This is the fixed foot of a robot arm that carries 165 kg, 3,000 a year, for dusty, oily press shops. From the centre of its underside (x forward, z up), M20 bolts hold it at (±282, ±205) and (±236, ±248) and 16 mm pins place it at (196, 248) and (−196, −248); a gearbox sits at z = 140 with a 220 mm pilot, fifteen M16 threads on a 280 mm circle (the first 12° from x) and a 10 mm grease drain at (−17, 157), its turning case is 390 mm across from z = 150 and 464 mm above z = 200, and a 32 mm cable trunk runs from its centre to a 278 × 197 mm socket panel at x = −404. The gearbox brings 20 kN m of overturning and 11 kN m of twist, and a 50 mm thick stop lever, pivoted on a 24 mm bolt at (0, −336, 72), tips 16° each way and pushes sideways with 64 kN, 95 mm above its pivot.

Gearbox seat, cable room, socket box and stop housing are one ductile iron casting, so no bolts have to hold the stop's housing against its 64 kN. It is cast upside down and open below. The hollow draws with draft, and the cables can be laid from underneath. One block in it, behind the notch in the front wall, is 115 mm high. Straight faces would tear the sand there, so its three faces have 1.5° too, and each stands 3 mm further out at the roof.

Walls are about 16 mm. The roof under the gearbox is 28 mm, and fifteen screws go up through it. At 100 kN each they hold 15 × 100 × 0.15 × 0.14 = 31.5 kN m by friction, against 11. The foot is 35 mm thick under the bolts.

A rim rises round the gearbox to z = 195, 5 mm below the wide part of the turning case, and keeps dirt off the gap. It also closes a trough, and 4 mm of oil on the trough's floor at z = 136 would reach the gearbox's joint. So a 10 mm hole drains the trough out through the rim, at 45° to x. It is centred at z = 140, which puts its lowest point 1 mm under the floor.

The lever stands between two walls with milled faces 52 mm apart. Its bolt lies in both, so it is not a cantilever.

The underside is milled first, and the casting then stands on it while the gearbox seat is milled, which makes the two parallel.

CAD program (CadQuery, mm):

```python
"""Base."""

import math
import cadquery as cq


class Cut:
    def __init__(self, name, kind, axis, spots, d, start, end):
        self.name, self.kind, self.axis, self.spots = name, kind, axis, spots
        self.d, self.start, self.end = d, start, end


MIDDLE = [(0, 0)]
PITCH = {4: 0.7, 5: 0.8, 6: 1, 8: 1.25, 10: 1.5, 12: 1.75, 14: 1.5, 16: 2, 20: 2.5, 24: 3}


def polar(radius, angle, centre=(0, 0)):
    return (centre[0] + radius * math.cos(math.radians(angle)), centre[1] + radius * math.sin(math.radians(angle)))


def circle(radius, count, first=0, centre=(0, 0)):
    return [polar(radius, first + 360 * k / count, centre) for k in range(count)]


def mirrored(*spots):
    return [(a * u, b * v) for u, v in spots for a, b in ((1, 1), (-1, 1), (-1, -1), (1, -1))]


def oblong(u0, v0, u1, v1, r=0):
    return [(u0, v0, r), (u1, v0, r), (u1, v1, r), (u0, v1, r)]


def about(centre, spots):
    return [(centre[0] + u, centre[1] + v) for u, v in spots]


def swung(angle, corners, centre=(0, 0)):
    return [(*polar(v, angle + 90, polar(u, angle, centre)), *r) for u, v, *r in corners]


def both_sides(half):
    return [*half, *[(u, -v, *r) for u, v, *r in reversed(half)]]


STOCK = 3  # on machined faces of castings
LEAD = 0.6  # lead-in of seats, spigots and shafts
DRAFT = 1.5
OUTLET, OUTLET_LONG = 14, 10  # DIN 906 plugs, taken out while grease is pumped in
BUFFER_T = 25


def grease_outlet(axis, spot, face, end):
    """A plug's thread, and the drilling that leads on to the grease."""
    return [Cut("grease way", "drill", axis, [spot], OUTLET - PITCH[OUTLET], face, end),
            Cut("grease outlet", "tap", axis, [spot], OUTLET, face, face + math.copysign(OUTLET_LONG + 3, end - face))]


def clamping(axis, spots, face, back):
    """Holes that bolt a casting to the machine's table, the heads sunk under its joint face."""
    way = math.copysign(1, back - face)
    return [Cut("clamping", "drill", axis, spots, d, face - way * STOCK, end) for d, end in ((17, face + way * 7), (6.6, back + way))]


THRUST_RISE = 2
FOOT = oblong(-315, -282, 315, 282, 25)
FOOT_HIGH = 38
FOOT_SEAT = 35
FOOT_HOLES = mirrored((282, 205), (236, 248))  # eight M20
LIFTING_HOLES = mirrored((286, 254))  # M20, for four eyebolts or the fork pockets
FOOT_DOWELS = [(196, 248), (-196, -248)]
FOOT_DOWEL = (16, 32)
BASE_PLAN = both_sides([(312, 162, 18), (238, 162, 40), (168, 232, 40), (168, 279, 18), (-168, 279, 18), (-168, 232, 40), (-238, 162, 40), (-312, 162, 18)])
BASE_ROOM = both_sides([(296, 146, 15), (231, 146, 50), (152, 225, 40), (152, 263, 15), (-152, 263, 15), (-152, 225, 40), (-231, 146, 50), (-296, 146, 15)])
BASE_HIGH, BASE_ROOF = 150, 112
BASE_CONE = [(0, 130), (268, 130), (268, 150), (243, 168, 30), (238, 195, 5), (227, 195, 3), (225, 136, 8), (175, 136), (170, 143), (0, 143)]
SOCKET_BOX, SOCKET_BOX_HIGH = oblong(-400, -150, -255, 150, 14), 225
SOCKET_ROOM, SOCKET_WINDOW = oblong(-134, 12, 134, 210, 15), oblong(-112, 35, 112, 190, 15)
PANEL_X = -404
SOCKET_WALL = -272
PANEL_SCREWS = [(y, z) for y in (-128, 128) for z in (25, 112, 200)]
EARTH_INSIDE = (50, 136)
EARTH_OUTSIDE = (-345, 110)
EARTH_SCREWS = [(-52, 0), (52, 0)]
BASE_NOTCH = oblong(-28, -20, 28, 72, 8)
BASE_RECESS, RECESS_FLOOR, BOX_SIDE_HOLES = oblong(-32, 250, 32, 295, 6), 140, [(-365, 45), (-365, 100)]
BASE_SIDE, SIDE_PAD, SIDE_HOLES = 279, oblong(112, 42, 150, 138, 6), [(131, 62), (131, 118)]
PAWL_PIVOT, PAWL_Y, PAWL_T, PAWL_PLAY, PAWL_WALL, PAWL_HALF, PAWL_SWING = (0, 72), -310, 50, 1, 23, 30, 16
PAWL_OUT = PAWL_Y - PAWL_T - 2 * PAWL_PLAY - PAWL_WALL
PAWL_BOLT = (24, 90)
PAWL_SEAT, PAWL_FACES, PAWL_BOSS = PAWL_OUT + PAWL_BOLT[1], (PAWL_OUT + PAWL_WALL, PAWL_Y), 50
PAWL_BOX = swung(90, both_sides([(124, 114, 6), (-42, 68, 14)]), PAWL_PIVOT)
PAWL_POCKET = swung(90, both_sides(swung(PAWL_SWING, [(u, PAWL_HALF + BUFFER_T) for u in (160, -40)])), PAWL_PIVOT)
J1_DRAIN, J1_OUTLET = polar(158, 96), (polar(158, 96)[0], 124)  # under the reducer
J1_SEAT, J1_PILOT_D = 140, 220
J1_CARRIER_SCREWS = circle(140, 15, 12)
BASE_CLAMP = (-200, 62)  # x, z of the cable trunk in the hollow
CLAMP_PITCH = 88
TRUNK_D = 32
LINER_WALL = 6
BASE_CLAMP_Z = BASE_CLAMP[1] + TRUNK_D / 2 + LINER_WALL
BASE_CUTS = [
    *clamping("Z", mirrored((232, 200)), 0, FOOT_HIGH),
    Cut("underside", "flat", "Z", [(-410, -283), (320, 283)], 0, -STOCK - 1, 0),
    Cut("carrier face", "face", "Z", MIDDLE, 350, J1_SEAT + STOCK + 1, J1_SEAT),
    Cut("carrier pilot", "seat", "Z", MIDDLE, J1_PILOT_D, J1_SEAT, J1_SEAT - 8),
    Cut("carrier screws", "drill", "Z", J1_CARRIER_SCREWS, 17.5, J1_SEAT, BASE_ROOF - 2),
    Cut("carrier screw seats", "sink", "Z", J1_CARRIER_SCREWS, 28, BASE_ROOF - 1, BASE_ROOF + 2),
    Cut("foot seats", "sink", "Z", FOOT_HOLES, 40, FOOT_HIGH + 1, FOOT_SEAT),
    Cut("foot holes", "drill", "Z", FOOT_HOLES, 24, 0, FOOT_HIGH + 2),
    Cut("foot dowels", "ream", "Z", FOOT_DOWELS, FOOT_DOWEL[0], 0, 18),
    Cut("lifting holes", "tap", "Z", LIFTING_HOLES, 20, 0, FOOT_HIGH + 5),
    Cut("pawl faces", "walls", "Z", list(zip((-40, 40), PAWL_FACES)), 0, *[PAWL_PIVOT[1] + side * (PAWL_BOSS / 2 + 2) for side in (-1, 1)]),
    Cut("pawl bolt", "ream", "Y", [PAWL_PIVOT], PAWL_BOLT[0], PAWL_OUT, PAWL_SEAT + 0.5),
    Cut("pawl bolt", "tap", "Y", [PAWL_PIVOT], 20, PAWL_SEAT, PAWL_SEAT + 40),
    Cut("drain", "drill", "Z", [J1_DRAIN], 10, J1_SEAT, J1_OUTLET[1]),
    *grease_outlet("Y", J1_OUTLET, BASE_SIDE, J1_DRAIN[1] - 2),
    *[Cut("equipment holes", "tap", "Y", SIDE_HOLES, 10, s * BASE_SIDE, s * (BASE_SIDE - 9)) for s in (-1, 1)],
    *[Cut("equipment holes", "tap", "Y", BOX_SIDE_HOLES, 8, s * 150, s * 141) for s in (-1, 1)],
    Cut("panel screws", "tap", "X", PANEL_SCREWS, 6, PANEL_X, PANEL_X + 13),
    Cut("earth screws", "tap", "X", about(EARTH_INSIDE, EARTH_SCREWS), 6, SOCKET_WALL, SOCKET_WALL + 11),
    Cut("earth screws", "tap", "Z", [EARTH_OUTSIDE], 6, SOCKET_BOX_HIGH, SOCKET_BOX_HIGH - 11),
    Cut("clamp screws", "tap", "Z", [(BASE_CLAMP[0], s * CLAMP_PITCH / 2) for s in (-1, 1)], 6, BASE_CLAMP_Z, BASE_CLAMP_Z + 14),
]
# drilled along a radius at this angle from x, 1 deeper than the floor of the trough inside the rim
TROUGH_DRAIN, TROUGH_DRAIN_ANGLE = Cut("trough drain", "drill", "X", [(0, 140)], 10, 285, 215), 45


def point(axis, level, spot=(0, 0)):
    u, v = spot
    return cq.Vector(*{"X": (level, u, v), "Y": (u, level, v), "Z": (u, v, level)}[axis])


def across(axis, level):
    return cq.Workplane({"X": "YZ", "Y": "XZ", "Z": "XY"}[axis], origin=point(axis, level))


def rounds(corners):
    """Each corner as the start, middle and end of its arc."""
    arcs = []
    for before, (u, v, *r), after in zip([corners[-1], *corners], corners, [*corners[1:], corners[0]]):
        here = cq.Vector(u, v)
        if not r or not r[0]:
            arcs.append((here, here, here))
            continue
        back, on = (cq.Vector(*before[:2]) - here).normalized(), (cq.Vector(*after[:2]) - here).normalized()
        half = math.acos(back.dot(on)) / 2
        leg, rise = r[0] / math.tan(half), r[0] / math.sin(half) - r[0]
        arcs.append((here + back * leg, here + (back + on).normalized() * rise, here + on * leg))
    return arcs


def outline(workplane, corners):
    arcs = rounds(corners)
    first = arcs[0][0]
    wire = workplane.moveTo(first.x, first.y)
    for start, middle, end in arcs:
        if start is not first:
            wire = wire.lineTo(start.x, start.y)
        if end is not start:
            wire = wire.threePointArc(middle, end)
    return wire.close()


def prism(axis, start, end, corners, draft=0, edge=0):
    """An outline extruded from start to end, narrowing by its draft, with the far edge rounded."""
    way = -1 if axis == "Y" else 1  # the normal of XZ is -y
    block = outline(across(axis, start), corners).extrude(way * (end - start), taper=draft)
    if edge:
        block = block.faces((">" if end > start else "<") + axis).edges().fillet(edge)
    return block


def turned(axis, profile, spot=(0, 0)):
    """A profile revolved about an axis through the spot."""
    out = point(axis, 0, (0, -1))
    plane = cq.Plane(point(axis, 0, spot), out, out.cross(point(axis, 1)))
    return outline(cq.Workplane(plane), profile).revolve(360, (0, 0), (0, 1))


def boss(axis, spot, d, start, end, edge=2, draft=2 * DRAFT):
    return turned(axis, [(0, start), (d / 2 + abs(end - start) * math.tan(math.radians(draft)), start), (d / 2, end, edge), (0, end)], spot)


def cut_profile(cut):
    """What the tools of a round cut take away."""
    way, r = math.copysign(1, cut.end - cut.start), cut.d / 2
    if cut.kind == "seat":
        return [(0, cut.start), (r + LEAD, cut.start), (r, cut.start + way * LEAD), (r, cut.end), (0, cut.end)]
    if cut.kind in ("face", "sink"):
        return [(0, cut.start), (r, cut.start), (r, cut.end), (0, cut.end)]
    d, deep = pilot_drill(cut)
    floor = cut.start + way * deep
    return [(0, cut.start), (r, cut.start), (r, cut.end), *[(d / 2, cut.end), (d / 2, floor)] * (cut.kind != "drill"), (0, floor + way * 0.3 * d)]


def pilot_drill(cut):
    """Size and depth of the drill that a hole begins with."""
    deep = abs(cut.end - cut.start)
    if cut.kind == "tap":
        return round(cut.d - PITCH[cut.d] + 0.01, 1), deep + 3 * PITCH[cut.d]
    return (cut.d - (0.2 if cut.d <= 13 else 0.5), deep + 1) if cut.kind == "ream" else (cut.d, deep)


def machine(part, cuts):
    """Takes the listed faces, seats and holes out of the part."""
    tools = []
    for cut in cuts:
        if cut.kind in ("flat", "walls"):
            tools += prism(cut.axis, cut.start, cut.end, oblong(*cut.spots[0], *cut.spots[1], cut.d / 2)).vals()
        else:
            for spot in cut.spots:
                tools += turned(cut.axis, cut_profile(cut), spot).vals()
    return part.cut(cq.Workplane().newObject(tools))


def cast_base():
    base = (
        prism("Z", -STOCK, FOOT_HIGH, FOOT, DRAFT, edge=4)
        .union(prism("Z", -STOCK, BASE_HIGH, BASE_PLAN, DRAFT, edge=10))
        .union(turned("Z", BASE_CONE))
        .cut(turned("Z", [(0, 200), (227, 200), *BASE_CONE[6:]]))
        .union(prism("Z", -STOCK, SOCKET_BOX_HIGH, SOCKET_BOX, DRAFT, edge=6))
        .union(prism("X", PANEL_X + 24, PANEL_X, oblong(-140, 12, 140, 213, 8)))
        .cut(prism("Z", -STOCK - 1, BASE_ROOF, BASE_ROOM, DRAFT, edge=8))
        # behind the notch; widest at the roof, so that it draws
        .union(prism("Z", -BASE_ROOF - 5, STOCK, oblong(265, -45, 306, 45, 8), DRAFT).mirror("XY"))
        .union(prism("Y", 14 - BASE_SIDE, PAWL_OUT, PAWL_BOX, edge=4))
        .cut(prism("Y", PAWL_FACES[0] - THRUST_RISE, PAWL_FACES[1] + THRUST_RISE, PAWL_POCKET))
    )
    for side, face in zip((-1, 1), PAWL_FACES):
        base = base.union(boss("Y", PAWL_PIVOT, PAWL_BOSS, face + side * 5, face - side * STOCK, 1))
    base = base.union(boss("Y", J1_OUTLET, 26, BASE_SIDE - 10, BASE_SIDE, 1))
    for side in (-1, 1):
        base = base.union(prism("Y", side * (BASE_SIDE - 10), side * BASE_SIDE, SIDE_PAD))
    return (
        base.cut(prism("X", -382, SOCKET_WALL, SOCKET_ROOM))
        .cut(prism("X", PANEL_X - 1, -380, SOCKET_WINDOW))
        .cut(prism("X", 280, 320, BASE_NOTCH))
        .cut(prism("Z", -175, -RECESS_FLOOR, BASE_RECESS, 2 * DRAFT).mirror("XY"))
        .union(prism("Z", -BASE_ROOF - 5, -BASE_CLAMP_Z, oblong(BASE_CLAMP[0] - 24, -60, BASE_CLAMP[0] + 24, 60, 8), 2 * DRAFT).mirror("XY"))
        .cut(turned("Z", [(0, 100), (107, 100), (105, 150), (0, 150)]))
    )


blank = cast_base()
piece = machine(blank, BASE_CUTS)
trough_drain = turned("X", cut_profile(TROUGH_DRAIN), TROUGH_DRAIN.spots[0])

result = piece.cut(trough_drain.rotate((0, 0, 0), (0, 0, 1), TROUGH_DRAIN_ANGLE))
```
